- Links the piston of a hydraulic ram to the eye that moves a grab's tine.
- Gland: seals and guide band for an 80 mm rod.
- Piston: sits over the rod's end in an 80.1 mm socket, 38 mm deep: 20 mm through its cushion sleeve and 18 mm beyond. An M30 x 2 screw of class 12.9 holds it and enters the rod by 78 mm.
- Eye: its flat foot lies 80 mm from the pin's centre. The piston's seat lies 656 mm from that centre.
- Push 368 kN, pull 217 kN. At full stroke the ram is 1,248 mm from pin to pin.
- The rod's end must pass through the seals at assembly without cutting them.
- Grit and rain reach the rod when it is out.
- Needed: 72 a year.

Pushing is the first question. Taken as a plain 80 mm bar over all 1,248 mm, the ram has an Euler load of about 2,670 kN, seven times the push, so buckling doesn't govern. The plain stress is 73 MPa, so S355 is enough, and it can be friction welded to the eye over its whole section.

The piece is therefore a length of bar, 576 mm, faced at both ends. It is ground, and hard chromed against grit and rust once the eye is on.

Pulling loads the screw with 217 kN on 621 mm², or 350 MPa. The first 30 mm of its hole are opened to 31 mm, which leaves a free length of screw to stretch and keep its tension. Behind that, 48 mm of thread are engaged. A 4 mm lead at 30° brings the end down to about 75 mm, so it slips through the seals.

The model, in FreeCAD:

```python
"""Piston rod, from its seat in the piston at z = 0. Its far end is friction welded to the eye's foot over the whole section; burn-off and flash are not drawn"""

import math
import FreeCAD as App
import Part
from FreeCAD import Vector


def tan(degrees):
    return math.tan(math.radians(degrees))


def bearing_of(vector):
    return math.degrees(math.atan2(vector.y, vector.x))


PIVOT_R, PIVOT_Z = 440, 900
HEAD_PIN_R, HEAD_PIN_Z = 345, 1995
ROD_PIN_R, ROD_PIN_Z = 625, 1215
CLOSED_TIP_R = 25  # the points all but touch; each tip is set to this at the trial fit
ARCH = Vector(830, -105, 0)
ARCH_R = 445
TIP_END = [(9, 4), (11, 12), (12, 17), (13, 38), (12, 51), (11, 57), (9, 62)]
LEVER = Vector(ROD_PIN_R - PIVOT_R, ROD_PIN_Z - PIVOT_Z, 0)
LEG_X = ARCH.x + ARCH_R
POINT = Vector(LEG_X + TIP_END[0][1], -PIVOT_Z, 0)
SWING = bearing_of(POINT) + math.degrees(math.acos((CLOSED_TIP_R - PIVOT_R) / POINT.Length))
ROD_D = 80
CYLINDER_EYE_FOOT = 80
CAP_L = 50
BARREL_L = 470
COLLAR_L = 82
GLAND_SEAT = 72
PISTON_POCKET = 18
PISTON_SCREW = 30
PISTON_SCREW_PITCH = 2
ROD_RELIEF, ROD_THREAD_DEPTH = 30, 82
SEAL_LEAD = 4
RAM = Vector(ROD_PIN_R - HEAD_PIN_R, ROD_PIN_Z - HEAD_PIN_Z, 0)
BARREL_S = CYLINDER_EYE_FOOT + CAP_L
COLLAR_S = BARREL_S + BARREL_L
GLAND_S = COLLAR_S + COLLAR_L - GLAND_SEAT
STROKE = (RAM - LEVER + App.Rotation(Vector(0, 0, 1), -SWING).multVec(LEVER)).Length - RAM.Length
ROD_END_S = RAM.Length - CYLINDER_EYE_FOOT
ROD_L = round(ROD_END_S + STROKE - GLAND_S + PISTON_POCKET, 1)

lead = Part.makeCone(ROD_D / 2 - SEAL_LEAD * tan(30), ROD_D / 2, SEAL_LEAD)
shank = Part.makeCylinder(ROD_D / 2, ROD_L - SEAL_LEAD, Vector(0, 0, SEAL_LEAD))
part = lead.fuse(shank).removeSplitter()
for d, depth in ((PISTON_SCREW + 1, ROD_RELIEF), (PISTON_SCREW, ROD_THREAD_DEPTH), (PISTON_SCREW - PISTON_SCREW_PITCH, ROD_THREAD_DEPTH + 3 * PISTON_SCREW_PITCH)):
    part = part.cut(Part.makeCylinder(d / 2, depth))

result = part.removeSplitter()
Part.show(result)
```
